- Turns a wheel shaft from a gearmotor that stands square to it, at 1:1.
- Torque 2.6 Nm, 3.5 Nm peak, at 78 rpm; greased, inside a closed hub.
- Datum: the point where the two axes cross, measured along the shaft.
- Shaft: 6 mm journal, starting at a shoulder at 7.5 mm, with a 2 mm cross hole at 12.9 mm.
- A wheel bearing's inner ring faces the gear at 15 mm; only this ring may be touched. From 14.2 mm on, the bore around the shaft is 13 mm.
- On the near side, a fixed ring of 11.2 mm diameter reaches to 5.9 mm and a fixed 9 mm tube to 7.0 mm.
- The mating gear has the same teeth and must pass through a 21 mm bore at assembly.
- Yearly need: 20.

The 21 mm bore caps the tooth size. Module 1.25 with 15 teeth measures 20.5 mm over the tips. With a 4 mm face the mean radius is 7.96 mm, so 2.6 Nm puts 327 N on the teeth. That load on so small a gear calls for case-hardened 16MnCr5.

For 20 pieces I turn the blank and mill the teeth; a 1 mm cutter passes the gaps. After hardening the 6.02 mm bore is ground. Backlash is 0.1 mm.

The front is hollowed: the teeth start 6.5 mm from the crossing point, while the middle stands back at 7.5 mm, on the shaft's shoulder. That leaves 1.1 mm to the fixed ring and 0.5 mm to the tube.

Behind the teeth a 12 mm hub takes a 2 mm cross pin, which sees 3.5 Nm / 6 mm = 580 N on each shear plane at the peak. An 8.5 mm land at the back touches only the bearing's inner ring.

CAD program (CadQuery, mm):

```python
"""Shaft gear."""

import math
import cadquery as cq


def sin(degrees):
    return math.sin(math.radians(degrees))


def cos(degrees):
    return math.cos(math.radians(degrees))


def polar(radius, degrees):
    return radius * cos(degrees), radius * sin(degrees)


SLIP = 0.02
WHEEL_BEARING = (6, 15, 5)  # 696
PINION_BEARING = (12, 21, 5)  # 6801
CAP_TOP = 31
BEARING_Z = CAP_TOP - WHEEL_BEARING[2]
JOURNAL = 6
MODULE, TEETH, GEAR_FACE, BACKLASH = 1.25, 15, 4, 0.1  # 20.5 over the tips passes the 21 mm bore at assembly, and a 1 mm mill passes the gaps
GEAR_TOE = 6.5
ROOT_CORNER = 0.2
HUB_ROUND = 0.5
GEAR_FRONT, GEAR_SHOULDER, GEAR_HUB, GEAR_PIN_AT, GEAR_PIN = 7.5, 11.2, PINION_BEARING[0], 12.9, 2
MOTOR_Z = 11
RING_FACE = 8.5
TOOTH = 360 / TEETH

PITCH_R = MODULE * TEETH / 2
CONE_LONG = PITCH_R / sin(45)
BASE_CONE = math.degrees(math.asin(sin(45) * cos(20)))
ROOT_CONE, TIP_CONE = (45 + math.degrees(math.atan(high * MODULE / CONE_LONG)) for high in (-1.25, 1))


def gap_half(cone):
    """Half the angle of a tooth gap on a cone: a spherical involute, and radial under the base cone."""
    def unrolled(angle):
        roll = math.acos(min(cos(angle) / cos(BASE_CONE), 1))
        return roll / sin(BASE_CONE) - math.atan(math.tan(roll) / sin(BASE_CONE))

    return TOOTH / 4 + math.degrees(BACKLASH / (4 * PITCH_R) + unrolled(cone) - unrolled(45))


def ray(cone, turn):
    return cq.Vector(*polar(sin(cone), turn), cos(cone))


def tooth_gap():
    cones = [BASE_CONE + (TIP_CONE + 1 - BASE_CONE) * k / 4 for k in range(5)]
    corner, half, wires = math.degrees(ROOT_CORNER / CONE_LONG), gap_half(ROOT_CONE), []
    root = [(BASE_CONE, half), (ROOT_CONE + corner, half), (ROOT_CONE, half - corner / sin(ROOT_CONE))]
    for distance in (CONE_LONG - GEAR_FACE - 1, CONE_LONG + 1):
        at = lambda cone, turn: ray(cone, turn) * (distance / ray(cone, turn).dot(ray(45, 0)))
        floor = [at(cone, way * turn) for way in (1, -1) for cone, turn in root[::way]]
        rising = cq.Edge.makeSpline([at(cone, -gap_half(cone)) for cone in cones])
        falling = cq.Edge.makeSpline([at(cone, gap_half(cone)) for cone in reversed(cones)])
        wires.append(cq.Wire.assembleEdges([
            *(cq.Edge.makeLine(a, b) for a, b in zip(floor, floor[1:])),
            rising,
            cq.Edge.makeLine(rising.endPoint(), falling.startPoint()),
            falling,
        ]))
    return cq.Solid.makeLoft(wires, True)


SHAFT_GEAR_BACK = BEARING_Z - MOTOR_Z
SHAFT_GEAR_BORE = JOURNAL + SLIP


def shaft_gear_blank():
    """The cone's apex is at the origin. Its land bears on the wheel bearing's inner ring."""
    rise, toe = MODULE * sin(45), (CONE_LONG - GEAR_FACE) / sin(45)
    r, back, bore = GEAR_HUB / 2, SHAFT_GEAR_BACK, SHAFT_GEAR_BORE
    bend = HUB_ROUND * (1 - sin(45))
    return (
        cq.Workplane("XZ")
        .moveTo(bore / 2, GEAR_FRONT + 0.2)
        .lineTo(bore / 2 + 0.2, GEAR_FRONT)
        .lineTo(toe - GEAR_FRONT, GEAR_FRONT)
        .lineTo(toe - GEAR_TOE, GEAR_TOE)
        .lineTo(GEAR_TOE * sin(TIP_CONE) / cos(TIP_CONE), GEAR_TOE)
        .lineTo(PITCH_R + rise, PITCH_R - rise)
        .lineTo(2 * PITCH_R - GEAR_SHOULDER, GEAR_SHOULDER)
        .lineTo(r + HUB_ROUND, GEAR_SHOULDER)
        .threePointArc((r + bend, GEAR_SHOULDER + bend), (r, GEAR_SHOULDER + HUB_ROUND))
        .lineTo(r, back - 0.5)
        .lineTo(RING_FACE / 2, back - 0.5)
        .lineTo(RING_FACE / 2, back)
        .lineTo(bore / 2, back)
        .close()
        .revolve(360, (0, 0), (0, 1))
    )


gap = tooth_gap()
gaps = cq.Workplane("XY").polarArray(0, 0, 360, TEETH).eachpoint(lambda place: gap.moved(place))
pin = cq.Workplane("YZ", origin=(0, 0, GEAR_PIN_AT)).circle(GEAR_PIN / 2).extrude(GEAR_HUB, both=True)

result = shaft_gear_blank().cut(gaps).cut(pin)
```
